To fold cleanly, carton board needs a pressed line. In a cutting plotter this wheel rolls that line while a steerable fork pushes it down.

- Fork: a slot 6.2 mm wide, with a fixed cross pin of 4 mm. The pin's axis is 5.5 above the fork's lower end, and the slot closes 18.5 above the axis.
- The wheel turns on a sintered bronze bush, 4 x 8 x 4 mm, which is pressed into it.
- At full depth the rim sinks 0.5 into the felt under the board. The fork's end must then be at least 8 mm above the felt.
- Downward force: 140 N, 350 at peak.
- The rim must crease without cutting the liner, and wear slowly on paper.
- Speed over the board: up to 1 m/s.
- Yearly quantity: 120.

The fork sets the radius. To hold its end 8 mm clear with the rim 0.5 deep, the rim must reach at least 5.5 + 8 + 0.5 = 14 mm below the pin, and the slot closes at 18.5 above it. A radius of 15 satisfies both and leaves 9 mm under the fork.

The wheel is 6 wide, so it has 0.1 mm on each side in the slot and can hardly lean. Over the last 3 mm of radius it tapers to a rim 1 mm wide with 0.5 mm radii. That presses a narrow line and leaves no sharp corner to cut the liner.

C45 steel resists the abrasion of paper better than aluminium would. The shape is round throughout, so it is turned from bar, and the 8 mm hole is reamed for the bush's press fit. At 350 N the bush sees 350/(4 x 4) = 22 MPa.

CAD program (FreeCAD, mm):

```python
"""Creasing wheel."""

import math
import FreeCAD as App
import Part
from FreeCAD import Vector

WHEEL_D = 30
WHEEL_W = 6
WHEEL_BUSH = (8, 4)

r, half, hole = WHEEL_D / 2, WHEEL_W / 2, WHEEL_BUSH[0] / 2

# The rim's corners, at z = -0.5 and 0.5, are rounded to radius 0.5
radius = 0.5
turn = math.atan2(3, half - 0.5)
centre_z = 0.5 - radius * math.tan(turn / 2)


def rim_point(angle, side):
    """A point on the rounding below (side -1) or above (side 1) the rim."""
    return Vector(r - radius + radius * math.cos(angle), 0, side * (centre_z + radius * math.sin(angle)))


low = [rim_point(a, -1) for a in (turn, turn / 2, 0)]
high = [rim_point(a, 1) for a in (0, turn / 2, turn)]

edges = [
    Part.LineSegment(Vector(hole, 0, -half), Vector(r - 3, 0, -half)).toShape(),
    Part.LineSegment(Vector(r - 3, 0, -half), low[0]).toShape(),
    Part.Arc(*low).toShape(),
    Part.LineSegment(low[2], high[0]).toShape(),
    Part.Arc(*high).toShape(),
    Part.LineSegment(high[2], Vector(r - 3, 0, half)).toShape(),
    Part.LineSegment(Vector(r - 3, 0, half), Vector(hole, 0, half)).toShape(),
    Part.LineSegment(Vector(hole, 0, half), Vector(hole, 0, -half)).toShape(),
]
profile = Part.Face(Part.Wire(edges))

result = profile.revolve(Vector(0, 0, 0), Vector(0, 0, 1), 360)
Part.show(result)
```
